The face of a ball-shaped camera head: dark to the eye, yet 850 nm lamps behind it must light the room. It also carries the optics. Datum: ball centre, front -y, up z.

- Front shell: outside radius 36.5, inside 34.7, elliptical opening 67 x 33; it takes the panel from behind, on two bosses bored for 2 mm screws, at z ±21, ends y -22.5.
- Camera module, front face y -16.6, holes at x, z ±17. It runs about 45 K over a room of up to 35 °C.
- Lamp board, front face y -25, holes at x ±16.5.
- Lens trim: 16.54 mm spigot on the axis, seated at y -33.
- Light-sensor window: 4.34 mm at z 13.6, flange seated at y -29.5, in a 6.6 mm sleeve.
- Microphone boot: soft, 5.9 mm across, to be squeezed by 0.3, at x -14.3, z -15, front y -24, behind a 1.6 mm hole that lies half in the shell's edge and half in the panel's. A matching hole at x 14.3 has no microphone.

A hand may press the head with 30 N. 100,000 a year.

The lamps and the heat choose the material. Polycarbonate can be tinted so that it looks black and passes infrared, and it stays firm at the module's 80 °C, where ABS comes close to softening.

The front is flat at y -33, where the lens trim sits, and spherical elsewhere at radius 35.7, a little below the shell. A band 1.3 mm wide and 0.4 mm deeper frames it and hides the joint. Behind the opening a flange catches the shell above and below, so a push from outside ends on the panel's two tabs and their screws. A pull is met by the flange.

Bosses on the back carry lamp board and module, so lens, lamps and window all line up from one moulding. The module gets three bosses, because the microphone's tube fills the fourth corner. Their pilot holes are 1.75 mm for 2 mm screws, since tighter ones would crack polycarbonate.

Tubes, seats and bosses all point along y, so it is injection moulded in one straight pull.

The part in build123d (millimetres):

```python
"""Face panel."""

from math import radians, tan
from build123d import *

WALL = 1.8
DRAFT = 1.5
BOSS_DRAFT = 0.7
PLAY = 0.1  # on the diameter, where parts locate each other
LEAD_IN = 0.3
PILOT_D, PILOT_DEPTH, PILOT_DRAFT = 1.6, 7, 0.6
PC_PILOT_D = 1.75  # wider, or polycarbonate cracks
CLEAR_D = 2.3
BOSS_D = 4.3
BALL_R = 36.5
ROOM_R = BALL_R - WALL
FACE_A, FACE_B = 33.5, 16.6
NOTCH_X, NOTCH_Z, NOTCH_D = 14.3, -15, 1.6
PANEL_R, PANEL_ROOM_R = 35.7, 33.5
PANEL_FLAT_Y, PANEL_RIM_Y = -33, -9
BORDER_W, BORDER_STEP = 1.3, 0.4  # the sunken band round the panel
PANEL_FLANGE = (32.6, 18.6)
TAB_Z, TAB_Y, TAB_W, TAB_T, TAB_RIM = 21, -22.5, 6, 1.4, 18.2
BEZEL_SPIGOT_D = 16.6
SENSOR_Z = 13.6
WINDOW_D = 4.4
WINDOW_SEAT_Y = -29.5
SHADE_D = 6.6
BOOT_D = 5.6
BOOT_L = 2.4
MIC_X, MIC_SEAT_Y, MIC_TUBE_D, MIC_DUCT_D = -NOTCH_X, -24, 7.6, 3.4  # behind one of the two holes under the face
MODULE_Y = -15.6
MODULE_T = 1
MODULE_PITCH = 34
MODULE_SCREWS = [(u * MODULE_PITCH / 2, v * MODULE_PITCH / 2) for u, v in ((1, 1), (-1, 1), (1, -1))]  # the microphone lies before the fourth hole
LED_Y, LED_T = -24, 1
LED_HOLES = [(-16.5, 0), (16.5, 0)]
Y = Vector(0, 1, 0)
Z = Vector(0, 0, 1)
BACK = 1
FAR = 60


def peg(start, way, d, length, draft=0.0):
    """A peg or core pin that is d across at its start, and widens by the draft."""
    plane = Plane(start, z_dir=way)
    if draft:
        return Solid.make_cone(d / 2, d / 2 + length * tan(radians(draft)), length, plane)
    return Solid.make_cylinder(d / 2, length, plane)


def block(x, y, z):
    """A box between three pairs of coordinates."""
    (x0, x1), (y0, y1), (z0, z1) = sorted(x), sorted(y), sorted(z)
    return Solid.make_box(x1 - x0, y1 - y0, z1 - z0, Plane((x0, y0, z0)))


def turned(profile, axis, through=(0, 0, 0)):
    """A profile of (distance along the axis, radius), revolved about that axis."""
    across = Z if abs(axis.Z) < 0.5 else Y
    corners = [Vector(through) + axis * along + across * r for along, r in profile]
    return Solid.revolve(Face(Wire.make_polygon(corners)), 360, Axis(through, axis))


def ball(radius):
    """A sphere with its poles on the y axis, which is the pull of all round shells."""
    return Solid.make_sphere(radius, Plane((0, 0, 0), x_dir=(0, 0, -1), z_dir=(0, 1, 0)))


def pilot(mouth, way, depth=PILOT_DEPTH, d=PILOT_D):
    """The cored hole of a thread-forming screw, with its lead-in; it has its size 2.5 in."""
    top, foot = (d / 2 + (2.5 - along) * tan(radians(PILOT_DRAFT)) for along in (LEAD_IN, depth))
    return turned([(-0.1, 0), (-0.1, top + LEAD_IN + 0.1), (LEAD_IN, top), (depth, foot), (depth, 0)], way, mouth)


def half_space(side, start=0.0):
    return block((-FAR, FAR), (start, side * FAR), (-FAR, FAR))


def face_opening(grow=0.0):
    """The elliptic opening, which widens toward the back."""
    with BuildPart() as opening:
        for y, flare in ((-40, -0.45), (-7, 0.15)):
            with BuildSketch(Plane.XZ.offset(-y)):
                Ellipse(FACE_A + flare + grow, FACE_B + flare + 0.3 + grow)
        loft(ruled=True)
    return opening.part


def notch_holes():
    """The two holes at the lower edge of the face, half in the shell and half in the panel."""
    return [peg((x, -FAR, NOTCH_Z), Y, NOTCH_D, FAR + MIC_SEAT_Y) for x in (-NOTCH_X, NOTCH_X)]


def panel_room(radius, flat_y):
    return ball(radius) & half_space(BACK, flat_y)


def module_seats():
    return [(x, MODULE_Y - MODULE_T, z) for x, z in MODULE_SCREWS]


microphone = Vector(MIC_X, MIC_SEAT_Y, NOTCH_Z)
with BuildPart() as flange:
    for depth, lean in ((0, 0), (40, 0.7)):
        with BuildSketch(Plane.XZ.offset(depth)):
            Ellipse(PANEL_FLANGE[0] - lean, PANEL_FLANGE[1] - lean)
    loft(ruled=True)
    lobes = [(x, z, BOSS_D) for x, z in MODULE_SCREWS] + [(MIC_X, NOTCH_Z, MIC_TUBE_D)]
    add([peg((x, PANEL_FLAT_Y, z), Y, d + 1.4, 20, BOSS_DRAFT) for x, z, d in lobes])
    add(ball(ROOM_R - PLAY / 2), mode=Mode.INTERSECT)
with BuildPart() as fittings:
    add([peg((x, LED_Y - LED_T, z), -Y, BOSS_D, 10, BOSS_DRAFT) for x, z in LED_HOLES])
    add([peg(seat, -Y, BOSS_D, 12, BOSS_DRAFT) for seat in module_seats()])
    add(peg(microphone + Y * BOOT_L, -Y, MIC_TUBE_D, 10, BOSS_DRAFT))
    add(peg(microphone + Y, -Y, MIC_DUCT_D, 10, -BOSS_DRAFT), mode=Mode.SUBTRACT)
    add(peg((0, WINDOW_SEAT_Y, SENSOR_Z), -Y, WINDOW_D + 1.8, 4))
    with BuildSketch(Plane.YZ):
        rim = TAB_RIM
        with BuildLine():
            Polyline((TAB_Y + TAB_T, rim - 0.9), (TAB_Y + TAB_T, rim + 0.4), (TAB_Y, rim + 0.4), (-32, rim + 0.2), (-32, rim - 1.1), close=True)
        make_face()
        mirror(about=Plane.XZ)
    extrude(amount=TAB_W / 2, both=True)
    add(panel_room(PANEL_ROOM_R + 0.5, PANEL_FLAT_Y + 0.5), mode=Mode.INTERSECT)
with BuildPart() as panel:
    add(panel_room(PANEL_R, PANEL_FLAT_Y))
    add(face_opening(-BORDER_W), mode=Mode.INTERSECT)
    add(panel_room(PANEL_R - BORDER_STEP, PANEL_FLAT_Y) & face_opening(-0.12))
    add(flange.part & half_space(BACK, PANEL_FLAT_Y))
    add(half_space(BACK, PANEL_RIM_Y), mode=Mode.SUBTRACT)
    add(panel_room(PANEL_ROOM_R, PANEL_FLAT_Y + WALL), mode=Mode.SUBTRACT)
    add(fittings.part)
    with BuildSketch(Plane.XZ.offset(-TAB_Y - TAB_T)):
        with Locations((0, TAB_Z), (0, -TAB_Z)):
            Circle(TAB_W / 2)
        with Locations((0, TAB_Z - 1.5), (0, 1.5 - TAB_Z)):
            Rectangle(TAB_W, 3)
        with Locations((0, TAB_Z), (0, -TAB_Z)):
            Circle(CLEAR_D / 2, mode=Mode.SUBTRACT)
    extrude(amount=TAB_T)
    add([peg(-Y * FAR, Y, BEZEL_SPIGOT_D, FAR), peg((0, -FAR, SENSOR_Z), Y, WINDOW_D, FAR)], mode=Mode.SUBTRACT)
    add(peg((0, WINDOW_SEAT_Y, SENSOR_Z), Y, SHADE_D + PLAY, 2, DRAFT), mode=Mode.SUBTRACT)
    add([peg(microphone, Y, BOOT_D, 4, BOSS_DRAFT), *notch_holes()], mode=Mode.SUBTRACT)
    add([pilot(seat, -Y, 5.6, PC_PILOT_D) for seat in module_seats()], mode=Mode.SUBTRACT)
    add([pilot((x, LED_Y - LED_T, z), -Y, 4.7, PC_PILOT_D) for x, z in LED_HOLES], mode=Mode.SUBTRACT)

result = panel.part
```
